- A drone's arm is a laminate tube, 30 mm outside and 27 mm inside. A split clamp grips it where it enters the body. This part keeps the tube round under that clamp.
- Datum: the tube's outboard end. The clamp's band covers 324 to 332 mm from there.
- It is pushed in from that end, past a 16 mm hole in the tube's side at 27 mm.
- The motor's leads, a bundle about 9 mm across, run through the tube and are drawn in afterwards. Nothing may chafe them.
- Load: one M3 screw closes the band with about 800 N.
- It must stay in place for good, through vibration. 160 a year.

The tube needs backing from inside while its middle stays open, so the part is a sleeve. I turn it from PA6, which is light and kind to the leads' insulation.

The outside is 26.9 mm, which leaves 0.05 mm all round for glue in the 27 mm bore. A looser sleeve would let the tube go oval before it helped.

The bore is 22 mm, more than twice the bundle. That leaves a wall of 2.45 mm, thicker than the tube's own 1.5 mm because nylon is the softer material.

At 18 mm long it covers the 8 mm band with 10 mm over, so it needn't be placed exactly from more than 300 mm away. A 0.8 mm chamfer on the leading end carries it past the edge of the side hole.

Both ends of the bore are rounded to a 1 mm radius. Left square, they would be sharp edges 2.5 mm proud of the tube's inside, and the leads are drawn over them and then shake against them.

CAD program (CadQuery, mm):

```python
"""Tube plug. The origin is the middle of its trailing end, which sits 320 mm from the tube's outboard end; z points inboard, to the chamfered end."""

import cadquery as cq

PLUG = [(11, 0), (13.45, 0), (13.45, 17.2), (12.65, 18), (11, 18)]

piece = (
    cq.Workplane("XZ")
    .polyline(PLUG)
    .close()
    .revolve(360, (0, 0, 0), (0, 1, 0))
    .edges("%CIRCLE")
    .edges(cq.selectors.RadiusNthSelector(0))
    .fillet(1)  # both ends of the bore, for the leads
)

result = piece
```
